Carries the outer bearing of a track sprocket on a tracked mower and passes its load into the frame. Datum: sprocket axis, u forward, v up.

- Bearing carrier: 136 mm flange on the outboard face, four M8 screws at radius 60, at 15°, −15°, −75° and −105°.
- Load: 6.5 kN, forward and 29° to 50° down, 13.5 mm outboard of that face.
- Track beam: flat top at v −71, from u −29 forward.
- Brace to the hull wall, 4.76 mm plate: outer face upright at u 126, then rising rearward at 12° to v 66 at u 0. Both are mild steel.
- Gearmotor behind: four M10 bolts at radius 50, on the 45° lines. A socket needs a 34 mm way to each.
- Rotating parts up to 60 mm diameter pass through.
- Track wraps above and behind at radius 81.5.
- Mud and water. 600 a year.

The pull runs forward and down, so the plate has its metal there and can stay open at the rear, where the track wraps round. I cut it from 12.7 mm S235, which welds well and is thick enough to be tapped for the M8 screws, without nuts.

The foot is 160 mm long on the beam. The carrier's flange comes down to 3 mm above the beam, which leaves no room for a fillet weld, so under the carrier the foot is welded on its inboard side only. The front and sloping top edges stand 5 mm outside the brace, which leaves a land for a fillet weld. The top corner is 71 mm above the axis and clears the track by about 11 mm.

An 80 mm centre hole passes the rotating parts. Three notches, 34 mm wide and reaching to radius 67, let the socket through; the fourth bolt lies in the open rear. About 9 mm of plate remains between each screw hole and the nearest notch. The notch corners at the centre hole have 3 mm radii.

The part in build123d (millimetres):

```python
"""Bearing stand."""

import math
from build123d import *

T2 = 1.9
T3 = 3.04
T5 = 4.76
T12 = 12.7
BEND = {T2: 2, T3: 3, T5: 5}  # inside radius on the brake


def polar(radius, angle, centre=(0, 0)):
    return centre[0] + radius * math.cos(math.radians(angle)), centre[1] + radius * math.sin(math.radians(angle))


BOX_LENGTH = 240
SPROCKET = (114, 254)
BEAM_Y = (85, 888)
BEAM_Z = (72, 183)
MOTOR_BOLTS = 50
CARRIER_SCREWS = [polar(60, angle) for angle in (15, -15, -75, -105)]  # on the side of the pull, away from the track's guide lugs
STAND_TOP = 71
STAND_SLOPE = 12
STAND_LAND = 5
STAND_HOLE = 80
SOCKET_WAY = 34
STAND_REAR, STAND_FRONT, STAND_FOOT = BEAM_Y[0] - SPROCKET[0], BOX_LENGTH + STAND_LAND - SPROCKET[0], BEAM_Z[1] - SPROCKET[1]
STAND = [(STAND_FRONT, STAND_FOOT), (STAND_FRONT, STAND_TOP - STAND_FRONT * math.tan(math.radians(STAND_SLOPE))), (0, STAND_TOP)]


def outline(points, plane=Plane.XY):
    """A closed outline through (u, v) or (u, v, corner radius)."""
    with BuildSketch(plane) as sketch:
        Polygon(*[p[:2] for p in points], align=None)
        for u, v, radius in (p for p in points if len(p) > 2 and p[2]):
            fillet(sketch.vertices().sort_by_distance((u, v, 0))[0], radius)
    return sketch.sketch


def holes(d, places):
    with Locations(*places):
        Circle(d / 2, mode=Mode.SUBTRACT)


def slots(length, width, places, angle=0):
    with Locations(*places):
        SlotOverall(length, width, rotation=angle, mode=Mode.SUBTRACT)


def petals(centre, radius, length, width, angles, lean=0):
    for angle in angles:
        slots(length, width, [polar(radius, angle, centre)], angle + lean)


foot, knee, top = STAND
with BuildPart() as stand:
    with BuildSketch() as sketch:
        add(outline([(STAND_REAR, STAND_FOOT), foot, (*knee, BEND[T5] + T5 + STAND_LAND), (*top, 6), (STAND_REAR, 0)]))
        holes(STAND_HOLE, [(0, 0)])
        petals((0, 0), MOTOR_BOLTS / 2, MOTOR_BOLTS + SOCKET_WAY, SOCKET_WAY, (45, -45, -135))
        fillet(sketch.vertices().group_by(lambda corner: round(math.hypot(corner.X, corner.Y)))[0], 3)
        holes(8, CARRIER_SCREWS)
    extrude(amount=T12)

result = stand.part
```
